The bar sets the thigh length of a knee brace. Datum: the hip axis; distances run down the leg.
- Top: a hip fitting with two M4 screws at 22 and 33 mm. Its boss reaches 9 mm below the axis.
- Both clamps that slide on the bar have channels 25.2 mm wide and 6.4 mm high.
- Upper clamp: 66 mm long, centred at 103 mm, adjustable by ±30. A 3 mm pin, 15 mm above its centre, stands 2 mm into the bar's inner face and must end this travel.
- Knee sleeve: from 100 to 209 mm above the knee axis, moving with it as the knee goes from 380 to 460 mm. A like pin, 148 mm above the knee axis, must end this travel.
- A post at the knee reaches 60.3 mm above its axis.
- Load: 35 N m, bending fore and aft.
- Worn, indoors; 40 a year.

The channels fix the section at 25 x 6 mm. Bent edgewise it has 6 x 25² / 6 = 625 mm³, so 35 N m gives 56 MPa. 7075 carries that easily and keeps the leg light.

The bar runs from 15 to 319 mm. With the knee at 380 mm its lower end stops 61 mm from the knee axis, just clear of the post. With the knee at 460 mm, 68 mm of it is still in the sleeve.

Two grooves in the inner face guide the pins and end their travel: 63 mm long for the upper clamp and 83 mm for the sleeve. They are 3.5 mm wide and 3 deep, so a pin never touches the floor. They lie on the centre line, where edgewise bending hardly loads the metal.

Two plain 4.5 mm holes take the hip fitting's screws. Outline, grooves and holes are milled from plate in one set-up, then anodised for sliding.

CAD program (CadQuery, mm):

```python
"""Thigh bar. The origin is on the knee axis, set 440 mm below the hip axis; y points up the leg, z outward from the bar's inner face."""

import cadquery as cq

THIGH = 440
THIGH_TRAVEL = (-60, 20)
CUFF_TRAVEL = (-30, 30)
UPPER_AT = 337
LOWER_AT = 133
PLATE = 6
CLEAR = {2: 2.4, 2.5: 2.9, 3: 3.4, 4: 4.5}
DOWEL = 3
LINK_CORNER = 4
BAR_W = 25
THIGH_BAR_ENDS = (121, 425)
GROOVE_W, GROOVE_DEPTH, GUIDE_PIN_Y = 3.5, 3, 15
EYE_SCREWS = (-22, -33)

THIGH_GROOVES = [[LOWER_AT + GUIDE_PIN_Y - t for t in THIGH_TRAVEL], [UPPER_AT + GUIDE_PIN_Y + t for t in CUFF_TRAVEL]]
EYE_HOLES = [(0, THIGH + y) for y in EYE_SCREWS]

bar = (
    cq.Workplane("XY")
    .center(0, sum(THIGH_BAR_ENDS) / 2)
    .rect(BAR_W, THIGH_BAR_ENDS[1] - THIGH_BAR_ENDS[0])
    .extrude(PLATE)
    .edges("|Z")
    .fillet(LINK_CORNER)
)

for a, b in THIGH_GROOVES:
    groove = (
        cq.Workplane("XY")
        .center(0, (a + b) / 2)
        .slot2D(abs(b - a) + DOWEL, GROOVE_W, 90)
        .extrude(GROOVE_DEPTH)
    )
    bar = bar.cut(groove)

result = (
    bar.faces(">Z")
    .workplane(origin=(0, 0, 0))
    .pushPoints(EYE_HOLES)
    .hole(CLEAR[4])
)
```
